Four rollers let the cylinder unit of a workshop press travel sideways on two steel rails. Please design the roller; we need 800 a year, four per press.

Measure outward from the side face of the carriage that holds it:

- A fixed bolt gives a hardened 20 mm journal from 0 to 50 mm. Its hexagon head, 22 mm across flats, closes the outer end.
- The bearing is a drawn-cup needle bearing HK2030, 20 x 26 x 30 mm, without end stops of its own.
- The rail's flat top lies 20 mm below the journal's axis. It begins at 7.5 mm and runs out to 85.5 mm. Below its inner edge there is free space.

The rollers must also keep the carriage on the rails, with 2 mm of side play at each one. The greatest load is about 1.25 kN per roller, when the cylinder is clamped. It is moved by hand, slowly, in dusty sheds at 0 to 40 °C.

A plain tread carries the load and a flange at the inner end does the steering. The roller is turned from C45 bar.

**Tread.** Its 40 mm diameter follows from the rail's height. About 41 mm of its length touches the rail, so contact pressure is 0.418 x √(1250 x 210,000/(41 x 20)) = 237 MPa, which C45 takes without hardening.

**Flange.** It is 52 mm across and 5 mm thick, and reaches 6 mm below the rail's top. With half a millimetre free at the carriage, its outer face stands at 5.5 mm, 2 mm from the rail's edge.

**Bearing seat.** It is bored to 25.97 mm for a press fit and leaves a 7 mm wall. The seat is 42 mm deep from the flange end, and the cup goes right to the bottom. That puts the bearing's middle within a millimetre of the middle of the rail contact, so the roller doesn't tilt on its needles.

**Outer end.** The last 7 mm is bored only 20.5 mm. It stops the cup and runs against the bolt head. A length of 49 mm leaves 1 mm of end play.

CAD program (CadQuery, mm):

```python
"""Roller. Z runs outward from its flange end, which stands 0.5 mm off the carriage's side face."""

import cadquery as cq

ROLLER_D = 40
ROLLER_L = 49
ROLLER_RIM_D = 52
ROLLER_RIM = 5
ROLLER_BORE = 20.5
ROLLER_SEAT = 42
BEARING_D = 26

roller = (
    cq.Workplane("XY")
    .circle(ROLLER_RIM_D / 2)
    .extrude(ROLLER_RIM)
    .faces(">Z")
    .edges()
    .chamfer(1)
    .faces(">Z")
    .workplane()
    .circle(ROLLER_D / 2)
    .extrude(ROLLER_L - ROLLER_RIM)
    .faces(">Z")
    .edges()
    .chamfer(1)
    .faces(">Z")
    .workplane()
    .hole(ROLLER_BORE)
    .faces("<Z")
    .workplane()
    .hole(BEARING_D - 0.03, ROLLER_SEAT)  # press fit
)

result = roller
```
